Up to twenty-six control wires reach a withdrawable circuit breaker through spring contacts, and this part holds them in a row at 8.5 mm pitch. Take the front of its steel carrier and the top of the breaker's sliding box as datum. The carrier has two 3.2 mm holes, 120.5 mm either side of the middle and 12 mm up.

Each contact enters from the rear with a tab 4.8 x 0.5 mm, 16 mm up. Its 6 mm wide shoulders stop 13 mm ahead of the carrier, and a catch springs out 2.1 mm ahead of them. Behind the shoulders it reaches back another 8.3 mm, drops upright for 11 mm, then returns forward and down as a 2.8 mm wide leaf to touch the box 18 mm ahead of the carrier, pushing up with about 2 N. Wires push on from the front at up to 250 V. The box slides beneath; 37 mm of height is free above it. Make 4,000 a year.

One moulding in flame-retardant, glass-filled nylon insulates all 26 ways and holds the contacts without screws. A 2 mm cross wall does the holding: the shoulders stop behind it and the catch springs out in front, with 0.1 mm to spare. Its slots are 5.0 x 0.7 mm for the 4.8 x 0.5 tabs.

In front, fins 1.7 mm thick at the root stand between the tabs, so a loose sleeve cannot touch its neighbour. Behind, each contact has its own pocket 7 mm wide, which leaves 1.5 mm webs. The pockets are open below, and the wall is cut away 5.6 mm wide there, so that the leaves can reach the box. The underside clears the box by 1 mm.

The 2.2 mm hole below each tab is for a test probe. It lies 5 mm below the tab, 11 mm above the box, where a straight probe meets the contact's upright back. In the clear wall above the fins, 13.5 mm above the tab, the probe would pass over the contact and touch the steel carrier, and a live wire could read dead. Ears at the ends take tapping screws through the carrier. Fins and pockets draw out to front and rear; one slide forms the openings below.

CAD program (build123d, mm):

```python
"""Terminal strip. The carrier's front is at y = 88 and the box's top at z = 424; y runs to the rear, z up."""

import math
from build123d import *

DRAFT = 0.5
ROOT = 0.5
SIDES = (-1, 1)
CUT = Mode.SUBTRACT


def slope(depth, draft=DRAFT):
    """What the draft comes to over this depth."""
    return abs(depth) * math.tan(math.radians(draft))


HUB = (0, 0)
WIDTH = 426
HEIGHT = 461
CARRIER_Y = (88, 121)
WAYS, WAY_PITCH = 26, 8.5
WAY_X = [(k - (WAYS - 1) / 2) * WAY_PITCH for k in range(WAYS)]
FIN_X = [(k - WAYS / 2) * WAY_PITCH for k in range(WAYS + 1)]
STRIP_HALF, STRIP_Z, STRIP_FRONT, STRIP_WALL_Y, STRIP_FLOOR_Y, FIN_FRONT, FIN_TOP = 116.5, (425, 458), 56.5, 73, 75, 59, 451
STRIP_SCREWS = [(s * 120.5, 436) for s in SIDES]
TAB_W = 4.8
TAB_T = 0.5
TAB_Z = 440


def outline(*corners, r=0, mode=Mode.ADD):
    """A polygon; a corner's third number, or else r, is its radius."""
    runs, clockwise = [], sum(a[0] * b[1] - a[1] * b[0] for a, b in zip(corners, corners[1:] + corners[:1])) < 0
    corners = corners[::-1] if clockwise else corners
    for before, corner, after in zip(corners[-1:] + corners[:-1], corners, corners[1:] + corners[:1]):
        at, radius = Vector(corner[:2]), corner[2] if len(corner) > 2 else r
        back, on = ((Vector(p[:2]) - at).normalized() for p in (before, after))
        half = math.acos(max(-1, back.dot(on))) / 2
        crown = at + (back + on).normalized() * (radius / math.sin(half) - radius) if radius else at
        runs.append((at + back * (radius / math.tan(half)), crown, at + on * (radius / math.tan(half))))
    edges = []
    for run, following in zip(runs, runs[1:] + runs[:1]):
        if (run[0] - run[2]).length > 1e-6:
            edges.append(Edge.make_three_point_arc(*run))
        if (run[2] - following[0]).length > 1e-6:
            edges.append(Edge.make_line(run[2], following[0]))
    face = Face(Wire(edges))
    add(face if face.normal_at().Z > 0 else -face, mode=mode)


def rect(u0, u1, v0, v1, r=0, mode=Mode.ADD):
    outline((u0, v0), (u1, v0), (u1, v1), (u0, v1), r=r, mode=mode)


def discs(d, *centres, mode=Mode.ADD):
    with Locations(*centres):
        Circle(d / 2, mode=mode)


def prism(axis, start, end, section, taper=0, mode=Mode.ADD):
    plane = {"x": Plane.YZ.offset(start), "y": Plane.XZ.offset(-start), "z": Plane.XY.offset(start)}[axis]
    with BuildPart(mode=Mode.PRIVATE) as tool:
        extrude(section.sketch, abs(end - start), dir=(0, 0, 1), taper=taper)
    solid = tool.part if (end > start) != (axis == "y") else tool.part.mirror(Plane.XY)
    add(solid.moved(plane.location), mode=mode)


def pad(axis, start, end, *rects, taper=0, mode=Mode.ADD):
    with BuildSketch() as section:
        for sizes in rects:
            rect(*sizes)
    prism(axis, start, end, section, taper, mode)


def pocket(axis, start, end, *rects, taper=0):
    pad(axis, start, end, *rects, taper=taper, mode=CUT)


def hollow(axis, start, end, r, *rects, root=0, taper=DRAFT, mode=CUT):
    """Pockets of a moulding: drafted, then rounded by r in their corners and by root round their floors."""
    way = {"x": Axis.X, "y": Axis.Y, "z": Axis.Z}[axis]
    with BuildPart(mode=Mode.PRIVATE) as cores:
        pad(axis, start, end, *rects, taper=taper)
        fillet(cores.edges().group_by(way)[1], r)
        if root:
            fillet(cores.edges().group_by(way)[-(end > start)], root)
    add(cores.part, mode=mode)


def inside_corners(part):
    """The edges along which two faces meet in a hollow."""
    sides = {}
    for face in part.faces():
        for edge in face.edges():
            sides.setdefault(edge, []).append((face.normal_at(edge @ 0.5), edge % 0.5))
    return ShapeList(edge for edge, met in sides.items() if met[0][0].cross(met[-1][0]).dot(met[0][1]) < -0.5)


def boss(axis, start, end, d, *centres, taper=0, mode=Mode.ADD):
    with BuildSketch() as section:
        discs(d, *(centres or [HUB]))
    prism(axis, start, end, section, taper, mode)


def drill(axis, start, end, d, *centres, taper=0):
    boss(axis, start, end, d, *centres, taper=taper, mode=CUT)


def about(centre, half_u, half_v, r=0):
    return (centre[0] - half_u, centre[0] + half_u, centre[1] - half_v, centre[1] + half_v, r)


(low, top), back, wall = STRIP_Z, CARRIER_Y[0], (STRIP_WALL_Y, STRIP_FLOOR_Y)
(screw, z), inner, ear = STRIP_SCREWS[1], FIN_X[-1] + 1, back - 9
with BuildSketch() as side:
    outline((STRIP_FRONT, low + slope(back - STRIP_FRONT)), (back, low), (back, top), (STRIP_FRONT, top - slope(back - STRIP_FRONT), 3))
with BuildSketch() as ears:  # cored round the screws' bosses
    outline((inner, low + 2), (screw + 2, low + 2), (screw + 2, z - 2.8), (screw - 2.8, z - 2.8, 2.5), (screw - 2.8, z + 2.8, 2.5), (screw + 2, z + 2.8),
            (screw + 2, top - 2.6), (inner, top - 2.6), r=0.8)
    mirror(about=Plane.YZ)
with BuildPart() as part:
    pad("y", back, STRIP_FRONT, (-STRIP_HALF, STRIP_HALF, low - 2, HEIGHT), taper=DRAFT)
    pad("y", back, ear, (-STRIP_HALF - 8, STRIP_HALF + 8, low - 2, HEIGHT), taper=DRAFT)
    pocket("y", STRIP_FRONT, STRIP_WALL_Y, (2.5 - STRIP_HALF, STRIP_HALF - 2.5, 0, 2 * HEIGHT), taper=DRAFT)
    pad("y", STRIP_WALL_Y, FIN_FRONT, *[(x - 0.85, x + 0.85, low - 1, FIN_TOP) for x in FIN_X], taper=DRAFT)
    prism("y", back, ear + 2, ears, DRAFT, CUT)
    fillet(inside_corners(part), ROOT)
    prism("x", -WIDTH, WIDTH, side, mode=Mode.INTERSECT)
    hollow("y", back, wall[1], 0.8, *[(x - 3.5, x + 3.5, low - 2, top - 2.4) for x in WAY_X], root=ROOT)
    hollow("y", back, wall[1], 0.8, *[(s * (inner - 0.2), s * (STRIP_HALF - 2), low + 1.8, top - 2.4) for s in SIDES], root=ROOT)
    pocket("y", *wall, *[(x - 2.8, x + 2.8, low - 1, low + 5, ROOT) for x in WAY_X])
    pocket("y", *wall, *[about((x, TAB_Z), TAB_W / 2 + 0.1, TAB_T / 2 + 0.1) for x in WAY_X])
    drill("y", *wall, 2.2, *[(x, TAB_Z - 5) for x in WAY_X])  # for a test probe, which meets the contact's upright back
    drill("y", back, ear, 2.3, *STRIP_SCREWS)

result = part.part
```
